An insulating ring closes each coil end in a 63 kVA, 10 kV oil transformer. It passes clamping force into the windings.

Millimetres from the limb's axis; x points to the low-voltage side.

- One design for top and bottom of all three coils: 1,200 a year.
- Core tube: radius 70, ending 12 beyond the coil. Windings reach radius 141.
- Phase barriers: faces at y = ±148.5.
- Four blocks press at x = ±(66 to 110), y = ±(40 to 70), about 17 kN each.
- Two low-voltage leads, already welded on, leave at x = 70 to 89, y within ±27. They turn outward 25 above the coil and rise again as far out as x = 155.
- Tap leads, 8 thick: x = -153, y within ±44.
- Line lead, 8 thick: lies within the ring from x = -79 outward, at y = 85 or -85.
- Oil duct: radius 89 to 99, with spacers at 22.5° and every 45° on.

The ring must insulate, carry pressure and still let three sets of leads and the oil through. Laminated pressboard does this in oil, and routing cuts every opening without a dedicated tool.

- **Thickness:** 12 mm. The ring has to slide between the core tube's end, 12 mm above the coil, and the leads' underside at 25 mm.
- **Low-voltage opening:** it joins the bore. The ring comes down to one side, with the leads inside bore and opening, then slides back under their outward jog.
- **Outline:** radius 153 mm, with flats at ±148.5 mm where the phase barriers lie. A recess back to x = -137 leaves 12 mm to the tap leads.
- **Line lead:** a 10 mm slot on each side, so one ring suits all coils.
- **Oil:** seven 12 mm holes over the duct, between its spacers; the low-voltage opening serves as the eighth. The blocks partly cover the four diagonal holes, which I accept.

CAD program (build123d, mm):

```python
"""End ring."""

from build123d import *

IN = 25.4
LIMB_PITCH = 300
LV_R0 = 70
LV_R1 = 89
HV_R0 = 103
HV_R1 = 141
TAP_PAD_W = 100
STICKS = 8
RING_T = 12
PHASE_BARRIER_T = 3
LEAD_W = 0.75 * IN
LEAD_Y = 17
PAPER_LEAD_D = 8
LINE_LEAD_Y = 85
CUT = Mode.SUBTRACT


def line_lead_slots(near, far):
    """The line lead takes one of the two."""
    with Locations(*[(-(near + far) / 2, y) for y in (-LINE_LEAD_Y, LINE_LEAD_Y)]):
        SlotCenterToCenter(far - near, PAPER_LEAD_D + 2, mode=CUT)


with BuildPart() as p:
    with BuildSketch():
        Circle(HV_R1 + 12)
        Rectangle(2 * LIMB_PITCH, LIMB_PITCH - PHASE_BARRIER_T, mode=Mode.INTERSECT)  # the phase barriers lie on the flats
        Circle(LV_R0 + 0.3, mode=CUT)
        with Locations((LV_R0, 0)):
            RectangleRounded(2 * (HV_R0 - LV_R0) + 4, 2 * LEAD_Y + LEAD_W + 8, 5, mode=CUT)  # the LV leads pass here
        with Locations((-HV_R1 - 16, 0)):
            RectangleRounded(40, TAP_PAD_W, 5, mode=CUT)  # and the tap leads here
        line_lead_slots(74, HV_R1)
        with PolarLocations(LV_R1 + 8, STICKS):
            Circle(6, mode=CUT)  # oil rises through the duct
    extrude(amount=RING_T)

result = p.part
```
